- Brings 660 A from the supply cables into the start of a foil coil. 1,800 a year.
- Datum: coil mid-height (z) and leg axis (y); front is -y.
- The foil is copper, from z = -70 to 70, and is welded to this part. Current should enter over its full height.
- Behind: an insulating pad, 36 mm wide, its face at y = -62.1. The foil's first turn passes over the front.
- Cables: two M12 lugs, back to back on one bolt with its axis upright at y = -120, on a flat whose middle is at z = 82. The bolt is tightened with two spanners.
- A short circuit pushes the bolt sideways with 120 N.
- Earthed bolt heads lie above z = 98, back from y = -56. Keep 5.5 mm clear.
- 40 °C air, with the coil running much hotter.

An upright run on the foil and a level seat for the lugs make an L, so one bend in copper flat bar is enough. The current then crosses no joint between the lugs and the weld.

The section is 32 x 6: 192 mm², or 3.4 A/mm². At the 13 mm bolt hole 114 mm² is left, but there the two lugs share the current.

The upright part reaches down to z = -70, so the weld runs the foil's whole height. The bend has an inside radius of 6 mm, one thickness, and starts at z = 73, 3 mm above the foil.

The hole is 18 mm from the end and 46 mm from the bend, so the lugs lie flat. The palm stays bare for contact.

120 N at the bolt, 55 mm in front of the upright part, twists it with 6.6 Nm. That is about 20 MPa, low for copper.

The model, in OpenSCAD:

```openscad
// Upper terminal.

$fn = 96;

STACK = 80;
YOKE_H = 44;
CORE_Z = 4;                 // the core hangs clear of the floor
WINDOW_Z = CORE_Z + YOKE_H;
TIE_T = 2.66;
TIE_Y = STACK / 2 + TIE_T;  // outer face of a tie plate
BAR_W = 32;
BAR_T = 6;
BAR_R = BAR_T;              // inside radius of the bend
PALM_HOLE = 13;
PALM_END = 18;
TIP_Y = 138;
UPPER_Z = 215;
END_T = 8;
WEDGE_L = 150;
WEDGE_TIP = 1;
WEDGE_TAPER = 0.02;
WEDGE_RISE = 30;            // one wedge stands on the foot; the other is driven tight with this much travel to spare
WEDGE_BUTT = WEDGE_TIP + WEDGE_L * WEDGE_TAPER;
WEDGE_ROOM = WEDGE_TIP + WEDGE_BUTT - WEDGE_RISE * WEDGE_TAPER;
FORMER_T = 2;
PAD_T = 13;
FOIL_H = 140;
MARGIN = 6;                 // insulation above and below the foil
WRAP_T = 1;
COIL_H = FOIL_H + 2 * MARGIN;
COIL_Z = WINDOW_Z + END_T + WRAP_T + COIL_H / 2;
PAD_Y = TIE_Y + WEDGE_ROOM + FORMER_T + PAD_T / 2;
START_Y = PAD_Y + PAD_T / 2 + BAR_T;    // the foil starts on the inner bar and ends on the outer one
UPPER_Y = START_Y - BAR_T / 2;
UPPER_LEGS = [UPPER_Z - (COIL_Z - FOIL_H / 2), TIP_Y - UPPER_Y];

eps = 0.01;

// Quarter circle about c, from angle a0 to a1.
function arc(c, r, a0, a1, n = $fn / 4) =
    [for (i = [0:n]) let (a = a0 + (a1 - a0) * i / n) c + r * [cos(a), sin(a)]];

module bar_profile(shank, palm) {
    r = BAR_R + BAR_T / 2;
    bend = [-r, -r];
    polygon(concat(
        [[BAR_T / 2, -shank]],
        arc(bend, BAR_R + BAR_T, 0, 90),
        [[-palm, BAR_T / 2], [-palm, -BAR_T / 2]],
        arc(bend, BAR_R, 90, 0),
        [[-BAR_T / 2, -shank]]
    ));
}

// Flat bar with its corner at the origin: the shank hangs down, the palm points to -y.
module terminal(shank, palm) {
    difference() {
        rotate([90, 0, 90])
            linear_extrude(BAR_W, center = true)
                bar_profile(shank, palm);
        translate([0, PALM_END - palm, 0])
            cylinder(d = PALM_HOLE, h = BAR_T + 2 * eps, center = true);
    }
}

terminal(UPPER_LEGS[0], UPPER_LEGS[1]);
```
